A padded cuff holds the wearer's shin and swings forward to let the leg in. You have the fixed half of its hinge. The origin is the hinge axis at mid height.

- Shank link: inner face 13 mm inboard, front edge 48 mm back, M5 threads at 56 and 86 mm back, 17 mm above and below the middle.
- Cuff plate: turns on a 6 mm pin, with a notch 22.2 mm high whose floor is 15 mm from the axis. Shut, it rests on a face 7 mm forward of the axis, from 15 mm inboard. It must stop at 109 degrees open.
- Lock: an 8 mm spring pin in the plate, parallel to the axis and 18 mm behind it when shut. It enters 8.7 mm, and its point slides on your part as the cuff swings.

The shin pushes forward with 510 N, 92 mm inboard at mid height. The other leg is a mirror image; 80 a year in all.

Opened by the shin, the cuff pulls on the lock pin with 510 × 92 / 18 = 2.6 kN. On 8 x 8.7 mm of hole that is 37 MPa, which 6061 bears easily, so the bracket is milled from one block of it.

The knuckle is 22 mm high, to turn in the notch. Its front ledge, 7 mm ahead of the axis, stops the shut plate, and its square nose meets the notch's floor when the cuff is open. The top face runs on inboard, so the lock pin's centre stays over metal for the whole swing.

A flange 8 mm thick and 50 high lies on the link's inner face under four countersunk M5 screws. In front of the link it bends with 510 × 75 = 38 N m, or 72 MPa. The rear countersinks run out of its end by 0.6 mm.

Being symmetrical about mid height, the bracket turns over to serve the other leg.

The part in CadQuery (millimetres):

```python
"""Cuff bracket."""

import cadquery as cq

CLEAR = {2.5: 2.9, 3: 3.4, 4: 4.5, 5: 5.5, 6: 6.6}  # clearance holes
LINK_Z = 1
CUFF_EDGE = 38
HINGE_FRONT = 86
HINGE_Z = 14
KNUCKLE_R = 11
LOCK_BEHIND = 18
CUFF_LOCK_D = 8
KNUCKLE_H = 22
HINGE_PIN = 6
CUFF_NOSE = 14
CUFF_LAND = -7
CUFF_FOOT, CUFF_FOOT_SCREWS = (8, 60, 50), (34, 30)  # the flange on the link's inner face; its screws' pitch along and across

CUFF_SEAT = HINGE_FRONT - CUFF_EDGE  # the link's front edge
CUFF_LINK = HINGE_Z - LINK_Z  # and its inner face
CUFF_FOOT_HOLES = [(HINGE_FRONT - i * CUFF_FOOT_SCREWS[1], k * CUFF_FOOT_SCREWS[0] / 2) for i in (0, 1) for k in (1, -1)]

r, (thick, long, high) = KNUCKLE_R, CUFF_FOOT
side, neck = CUFF_LINK + thick, LOCK_BEHIND + KNUCKLE_R + 2

# corners (x, y, radius)
outline = [(-CUFF_NOSE, -r, 0), (3, -r, 10), (r + 1, CUFF_LAND, 8), (side, CUFF_LAND, 1), (side, neck + long, 0), (CUFF_LINK, neck + long, 0),
           (CUFF_LINK, CUFF_SEAT - 6, 8), (0, neck, 8), (-CUFF_NOSE, neck, 4)]

part = cq.Workplane("XY").polyline([(x, y) for x, y, _ in outline]).close().extrude(KNUCKLE_H / 2, both=True)
for x, y, radius in outline:
    if radius:
        part = part.edges("|Z").edges(cq.selectors.NearestToPointSelector((x, y, 0))).fillet(radius)

part = (
    part.faces(">Z").workplane(origin=(0, 0, 0))
    .hole(HINGE_PIN)
    .pushPoints([(0, LOCK_BEHIND)])
    .hole(CUFF_LOCK_D + 0.1)
)

foot = cq.Workplane("XY").box(thick, long, high).translate((side - thick / 2, neck + long / 2, 0))

result = (
    part.union(foot)
    .copyWorkplane(cq.Workplane("YZ", origin=(side, 0, 0)))
    .pushPoints(CUFF_FOOT_HOLES)
    .cskHole(CLEAR[5], 2 * 1.12 * 5, 90, depth=thick)
)
```
